- Local stiffener for the roof of a hanging cargo box, one near each corner of the door end.
- Roof: 1.2 mm aluminium sheet, flat on top, 300.4 mm wide.
- Datum: centre of the roof; x across, y negative toward the door. The piece is centred at x ±116, y −160.5.
- Neighbours: a rail 16 mm wide ends at y −150, between x 119 and 135; the roof's edge is at y −216; a lock tray reaches out to x ±84. The rail's last screw, an M3 × 6, comes up through the roof at x 130.5, y −140; under the roof, a window's panel begins at y −135.
- Up to 100 N passes through each corner of the box on a landing.
- The roof mustn't be pierced here, as the box has to shed rain.
- Two per aircraft, 80 a year.

Past the end of the rail the roof is bare 1.2 mm sheet. Thicker sheet for the whole roof would add weight everywhere, so I bond on a small patch.

It is laser-cut from 1 mm 5052, a close match to the roof, so heat in the sun doesn't strain the bond. Glued together, the two sheets are 2.2 mm thick. The doubled part is (2.2 / 1.2)³, or about six times, as stiff in bending as the roof alone. Bonding also adds no hole to the roof.

The plate is 42 × 49 mm with R 3 corners. The corner hangs from the rail's last screw, and the sheet bends most beside it. A 26 mm plate on top of the roof, ending 9 mm short of the rail, would leave bare the 19 mm of roof between that screw and itself. So the plate goes under the roof, from y −185 to −136, and ends 1 mm short of the window's panel. The rail's screw passes through it in a 3.4 mm hole at x ±130.5, y −140, and still has 6 − 1.2 − 1 = 3.8 mm of thread in the rail. The plate has no slot: one of 26 × 8 mm would serve nothing and bare 26 of its 42 mm. The edges are tumbled, and the piece stays bare, as 5052 stands up well to salt air.

The model, in FreeCAD, is the plate at x 116; the one at x −116 is the same piece, turned over:

```python
"""Roof doubler. The origin is the middle of the plate's underside, not the centre of the roof."""

import FreeCAD as App
import Part
from FreeCAD import Vector

ROOF_PLATE = (42, 49, 1)
M3_CLEAR = 3.4
RAIL_SCREW_AT = (14.5, 20.5)  # the rail's last screw, from the plate's middle


def pad(size, start, end):
    """A block with round corners (width, length, radius), between two heights."""
    width, length, radius = size
    block = Part.makeBox(width, length, end - start, Vector(-width / 2, -length / 2, start))
    corners = [e for e in block.Edges if abs(e.Vertexes[0].Z - e.Vertexes[-1].Z) > 1e-6]
    return block.makeFillet(radius, corners)


plate = pad((*ROOF_PLATE[:2], 3), 0, ROOF_PLATE[2])
hole = Part.makeCylinder(M3_CLEAR / 2, ROOF_PLATE[2] + 2, Vector(*RAIL_SCREW_AT, -1))
plate = plate.cut(hole)

result = plate
Part.show(result)
```
